This part is one flank of a log grapple's box-shaped tine; two flanks stand 60 mm apart, and 800 are needed a year. Measured forward and up from the frame's back face at ground level, it holds 85 mm tubes at (111, 680) and (157, 106) and a hinge sleeve with a 50 mm neck at (493, 812), and stands on a sole whose top is 10 mm up, from 68 to 725 forward. Hitch plates bear on its upright back edge between 138 and 612 up, and an 85 mm tube swings round the hinge at a radius of 92 mm. Logs up to 550 mm thick lie in front of it and load it with 2,450 N at 462 forward, while the clamp pulls the hinge forward with 15 kN; the tine must slide under wood lying on muddy ground.

The flank has to be a hook, a fork tine and a hinge bracket in one outline, so it is laser cut from 6 mm S355 plate. The log pocket is one arc of radius 345 about (462, 418), roomy enough for a 550 mm log and free of corners. It leaves a waist 117 mm deep: 2,450 N × 404 mm / 13,700 mm³ = 72 MPa from the logs' weight, if the waist took its whole moment.

Past the arc the top edge falls 5°, then 31° from 653 forward, and ends 3.5 mm above the sole, so the tip slides under wood. The nose is rounded at 42 mm about the hinge. That leaves 17 mm of steel round the hole and at least 5 mm to the swinging tube. The tube holes are 85.4 mm and the sleeve hole 50.3 mm, so that both slide in before welding. The back edge is straight from 125 to 662 up, which covers both hitch plates.

CAD program (build123d, mm):

```python
"""Side plate."""

from math import acos, atan2, cos, degrees, dist, radians, sin, tan
from build123d import *

def polar(centre, radius, angle):
    return (centre[0] + radius * cos(radians(angle)), centre[1] + radius * sin(radians(angle)))


def bearing(a, b):
    return degrees(atan2(b[1] - a[1], b[0] - a[0]))


SOLE_T = 10
HEEL = 68
TINE_TIP = 725
PLATE_T = 6
PIVOT, NOSE_R = (493, 812), 42
BACK = [(HEEL + 4, SOLE_T), (0, 125), (0, 662), (143, 800), (307, PIVOT[1] + NOSE_R)]
THROAT, THROAT_R, TINE_SLOPE = (462, 418), 345, 5
BEVEL_AT, BEVEL_ANGLE = 653, 31
TUBE_D = 85
TUBE_PLAY, SLEEVE_PLAY = 0.4, 0.3  # in laser-cut holes; the tube holes are cut to suit each measured lot of tube
UPPER_TUBE, LOWER_TUBE = (111, 680), (157, 106)
SLEEVE_NECK_D = 50
NOSE_TANGENT = bearing(THROAT, PIVOT) + degrees(acos((THROAT_R + NOSE_R) / dist(THROAT, PIVOT)))


def bevel_knee(recess):
    """Where the tine's top and its bevel meet, so far inside the side plate's edge."""
    root = polar(THROAT, THROAT_R, -90 - TINE_SLOPE)
    knee = (BEVEL_AT, root[1] - (BEVEL_AT - root[0]) * tan(radians(TINE_SLOPE)))
    return polar(knee, recess / cos(radians(BEVEL_ANGLE - TINE_SLOPE) / 2), -90 - (BEVEL_ANGLE + TINE_SLOPE) / 2)


knee = bevel_knee(0)
nose = polar(PIVOT, -NOSE_R, NOSE_TANGENT)
toe = polar(knee, (TINE_TIP - 3 - knee[0]) / cos(radians(BEVEL_ANGLE)), -BEVEL_ANGLE)
with BuildPart() as plate:
    with BuildSketch():
        with BuildLine():
            back = Polyline(polar(THROAT, THROAT_R, -90 - TINE_SLOPE), knee, toe, (toe[0], SOLE_T), *BACK, polar(PIVOT, NOSE_R, 90))
            ThreePointArc(back @ 1, polar(PIVOT, NOSE_R, 0), nose)
            under = Line(nose, polar(THROAT, THROAT_R, NOSE_TANGENT))
            ThreePointArc(under @ 1, polar(THROAT, THROAT_R, 180), back @ 0)
        make_face()
        with Locations(UPPER_TUBE, LOWER_TUBE):
            Circle((TUBE_D + TUBE_PLAY) / 2, mode=Mode.SUBTRACT)
        with Locations(PIVOT):
            Circle((SLEEVE_NECK_D + SLEEVE_PLAY) / 2, mode=Mode.SUBTRACT)
    extrude(amount=PLATE_T / 2, both=True)

result = plate.part
```
